- Joins a centrifuge's lid to its hinge, whose friction holds it at any angle.
- Datum: lid centre and flat top; y points back, z up.
- Lid and rim: radius 201 mm. Four M4 screws come up through it at x = ±16 and ±48, y = 178, and reach z = 4 mm.
- Hinge axis: y = 202, z = −5.5.
- Two fixed steel ears, 14 mm across, have their outer faces at x = ±89.8. Springs and nuts reach in to x = ±74, within 7 mm of the axis.
- Pins enter from outside: head 14 mm, then a journal 7.9 mm across and 3.4 mm long. Each clamps the block to its ear with 600 N.
- A steel plate at z = −14.5, back to y = 214, stops the lid at 104°. Deck: z = −17.5.
- Hinge friction: 3.4 N m. Wiped with ethanol.
- 2,000 a year.

Two cheeks hang down behind the lid's edge, outside the ears, and a low bridge on the lid joins them. Each cheek is 4.1 mm thick at the pin, 0.7 mm more than the journal's length, so the pin's head always clamps plastic. Glass-filled nylon suits the steady 600 N and the rubbing.

The hinge's 3.4 N m of friction goes through one row of screws. As the lid opens, the block tips about its front edge, 11 mm ahead of them: 3,400 / 11 = 309 N, or 77 N a screw. As it closes, the block tips back about the rear of the screws' bosses, only 5 mm behind them, since its rear wall lies beyond the lid's edge: 3,400 / 5 = 680 N, or 170 N a screw. The inserts must hold this larger pull. Each has a 10 mm boss with a hole for a threaded insert.

The block is injection moulded. Its 6.5 mm bridge would sink if solid, so it is hollow from below, with a 3 mm top and 1.8 mm ribs. The hollow also gives the ears room. The 8 mm pivot holes lie across the mould's pull and are drilled afterwards.

The rear top edge, rounded by 2 mm, stops the lid on the steel plate at 104°.

The model, in CadQuery:

```python
"""Hinge block. Here z counts from the bench: the brief's datum, the lid's flat top, is at LID_TOP, z = 182.5."""

from math import radians, tan
import cadquery as cq

DRAFT = 0.6


def pair(x, y):
    return [(-x, y), (x, y)]


WALL = 3
REAR_Y = 215.5
SHELL = 2.5
LID_Z = 178
LID_T = 4.5
LID_TOP = LID_Z + LID_T
HINGE_Y = 202
HINGE_Z = 177
BLOCK_HALF, BLOCK_Y, BLOCK_Z, CHEEK_T, BLOCK_EDGE = 94, (167, 208.8), 189, 4.2, 2
BLOCK_SCREWS = pair(16, 178) + pair(48, 178)
CHEEK_HOLE = 8


def drafted(plan, centre, z0, z1, top_r=0):
    """The plan, lying at z0, drawn to z1 with draft, its far edge rounded."""
    up = z1 > z0
    plane = cq.Plane((*centre, z0), (1, 0, 0), (0, 0, 1 if up else -1))
    body = cq.Workplane(plane).placeSketch(plan).extrude(abs(z1 - z0), taper=DRAFT)
    if top_r:
        body = body.faces(">Z" if up else "<Z").edges().fillet(top_r)
    return body


def post(d, z0, z1):
    """A boss or core pin, d across at z0, with draft toward z1."""
    h = abs(z1 - z0)
    return cq.Solid.makeCone(
        d / 2,
        d / 2 - h * tan(radians(DRAFT)),
        h,
        cq.Vector(0, 0, z0),
        cq.Vector(0, 0, 1 if z1 > z0 else -1),
    )


def rounded(points, radius):
    return cq.Sketch().polygon([*points, points[0]]).vertices().fillet(radius)


def oblong(half, y, radius):
    return cq.Sketch().rect(2 * half, y[1] - y[0]).vertices().fillet(radius)


room_z = BLOCK_Z - WALL
inner = BLOCK_HALF - CHEEK_T
middle = (0, (BLOCK_Y[0] + BLOCK_Y[1]) / 2)

cheek_side = rounded(
    [
        (HINGE_Y - 22, LID_TOP + 6),
        (HINGE_Y - 8, HINGE_Z - 8),
        (HINGE_Y + 6.5, HINGE_Z - 8),
        (HINGE_Y + 8.5, LID_TOP + 16),
    ],
    5,
)
cheeks = drafted(oblong(BLOCK_HALF, BLOCK_Y, 3), middle, LID_TOP, HINGE_Z - 9).intersect(
    cq.Workplane("YZ").placeSketch(cheek_side).extrude(BLOCK_HALF + 1, both=True)
)

between = (
    cq.Workplane("XZ")
    .polyline(
        [
            (-inner, LID_TOP),
            (-inner - 0.15, HINGE_Z - 9),
            (inner + 0.15, HINGE_Z - 9),
            (inner, LID_TOP),
        ]
    )
    .close()
    .extrude(-REAR_Y)
)
room = drafted(
    oblong(inner, (BLOCK_Y[0] + SHELL, BLOCK_Y[1] - SHELL), 1.5), middle, LID_TOP, room_z, 0.8
)

block = (
    drafted(oblong(BLOCK_HALF, BLOCK_Y, 3), middle, LID_TOP, BLOCK_Z, BLOCK_EDGE)
    .union(cheeks)
    .cut(between)
    .cut(room)
)
for place in pair(inner - 6, BLOCK_Y[1] - SHELL):  # room for the ears
    block = block.cut(drafted(cq.Sketch().rect(12, 8), place, LID_TOP, room_z))

for x, y in BLOCK_SCREWS:
    block = block.union(cq.Workplane(obj=post(10, room_z, LID_TOP)).translate((x, y, 0)))
block = block.cut(
    cq.Workplane("XY", origin=(0, 0, LID_TOP))
    .pushPoints(BLOCK_SCREWS)
    .circle(5 / 2)
    .extrude(4.5)
)

ribs = (
    cq.Workplane("XY", origin=(*middle, LID_TOP + 0.6))
    .pushPoints([(x, 0) for x in (-64, -32, 0, 32, 64)])
    .rect(1.8, BLOCK_Y[1] - BLOCK_Y[0] - 2)
    .extrude(room_z - LID_TOP - 0.6)
)
block = block.union(ribs)

hinge_hole = (
    cq.Workplane("YZ")
    .center(HINGE_Y, HINGE_Z)
    .circle(CHEEK_HOLE / 2)
    .extrude(200, both=True)
)
result = block.cut(hinge_hole)
```
